Four lift screws must turn together, and a camera looks through the middle of their gear train. This part links the screws. z = 0 is the gears' lower face.

- Mates: four gears of 48 teeth, module 2, 20° pressure angle, 20 mm wide, with their axes 160 mm from the centre.
- It runs on a ball bearing 120 x 150 x 16 mm, from z = 0 to 16, whose inner ring is fixed. The seal lies inside 140 mm diameter.
- A fixed cap and bracket stand above the bearing, within 67 mm of the axis.
- One screw gear drives it with 0.3 kN at the teeth in normal work and 0.95 kN in a jam.
- Speed 64 rpm, in short lifts; greased, indoors.
- 200 a year.

A centre distance of 160 mm with 48 teeth at module 2 leaves 112 teeth here: (112 + 48) × 2/2 = 160. The gear is a ring, so the bearing sits inside it and the view stays open.

It is turned from C45 tube, hobbed and hardened. The bearing seat is ground last, to 149.98 mm, so the 150 mm outer ring is a light press fit and hardening does not spoil the seat.

The gear is 20 mm wide like its mates, and the bearing only 16. The upper 4 mm form a lip of 143 mm bore that rests on the outer ring. It carries the gear's weight, clears the seal and leaves 4.5 mm round the fixed bracket.

Between tooth root and seat 34 mm of steel remain. A jam gives roughly 950/(20 × 2 × 0.45) = 53 MPa at the tooth root. The teeth are thinned by 0.15 mm for backlash.

The part in build123d (millimetres):

```python
"""Sun gear."""

import math
from build123d import *

UP = (0, 0, 1)
SIDES = (-1, 1)
LEAD_IN = 0.5


def ring(count, diameter, start=0, about=(0, 0)):
    turns = [math.radians(start + k * 360 / count) for k in range(count)]
    return [(about[0] + diameter / 2 * math.cos(t), about[1] + diameter / 2 * math.sin(t)) for t in turns]


def polar(radius, angle, about=(0, 0)):
    return ring(1, 2 * radius, angle, about)[0]


MODULE = 2
BACKLASH = 0.15
SUN_TEETH = 112
GEAR_W = 20
SUN_OD = 150
SUN_W = 16
SUN_LIP = 143
SUN_FIT = 0.02


def broken(points):
    """A polygon's corners; one with a third number is chamfered by it."""
    out = []
    for k, (r, z, *size) in enumerate(points):
        if not size:
            out.append((r, z))
            continue
        for r2, z2, *_ in (points[k - 1], points[(k + 1) % len(points)]):
            share = size[0] / math.hypot(r2 - r, z2 - z)
            out.append((r + (r2 - r) * share, z + (z2 - z) * share))
    return out


def outline(points):
    """A face from corners (x, y) or (x, y, radius)."""
    with BuildSketch(mode=Mode.PRIVATE) as s:
        with BuildLine():
            Polyline(*[p[:2] for p in points], close=True)
        make_face()
        for x, y, *radius in points:
            if radius:
                fillet(s.vertices().sort_by_distance((x, y, 0))[0], radius[0])
    return s.sketch_local


def turned(points):
    """The half section (r, z) of a turned piece."""
    return Plane.XZ * outline(broken(points))


def tip_radius(teeth):
    return MODULE * (teeth + 2) / 2


def involute(teeth, phase=0):
    """A spur gear's outline, 20 degree pressure angle, with a tooth at phase."""
    pitch, angle = MODULE * teeth / 2, math.radians(20)
    base, tip, root = pitch * math.cos(angle), tip_radius(teeth), pitch - 1.25 * MODULE
    unroll = lambda a: math.tan(a) - a
    half = lambda r: math.degrees((math.pi * MODULE / 2 - BACKLASH) / 2 / pitch + unroll(angle) - unroll(math.acos(min(base / r, 1))))
    low, edges = max(base, root), []
    for k in range(teeth):
        at = phase + k * 360 / teeth
        for side in SIDES:
            edges.append(Edge.make_three_point_arc(*[polar(r, at + side * half(r)) for r in (low, (low + tip) / 2, tip)]))
            if low > root:
                edges.append(Edge.make_line(*[polar(r, at + side * half(low)) for r in (root, low)]))
        edges.append(Edge.make_three_point_arc(*[polar(tip, at + side * half(tip)) for side in (-1, 0, 1)]))
        edges.append(Edge.make_three_point_arc(*[polar(root, at + a) for a in (half(low), 180 / teeth, 360 / teeth - half(low))]))
    return Face(Wire(edges))


def top(z):
    return Plane.XY.offset(z)


SUN_SEAT = SUN_OD - SUN_FIT
SUN_PROFILE = [(SUN_SEAT / 2, 0, LEAD_IN), (tip_radius(SUN_TEETH), 0), (tip_radius(SUN_TEETH), GEAR_W), (SUN_LIP / 2, GEAR_W, LEAD_IN), (SUN_LIP / 2, SUN_W), (SUN_SEAT / 2, SUN_W)]
profile = SUN_PROFILE
teeth = SUN_TEETH
z = 0
width = GEAR_W
keyway = None

with BuildPart() as p:
    revolve(turned(profile), Axis.Z)
    gaps = Face(Wire.make_circle(tip_radius(teeth) + 1)).cut(involute(teeth))
    extrude(top(z) * gaps, width, UP, mode=Mode.SUBTRACT)
    if keyway:
        Box(keyway[1], keyway[0], 2 * (z + width), align=(Align.MIN, Align.CENTER, Align.CENTER), mode=Mode.SUBTRACT)

result = p.part
```
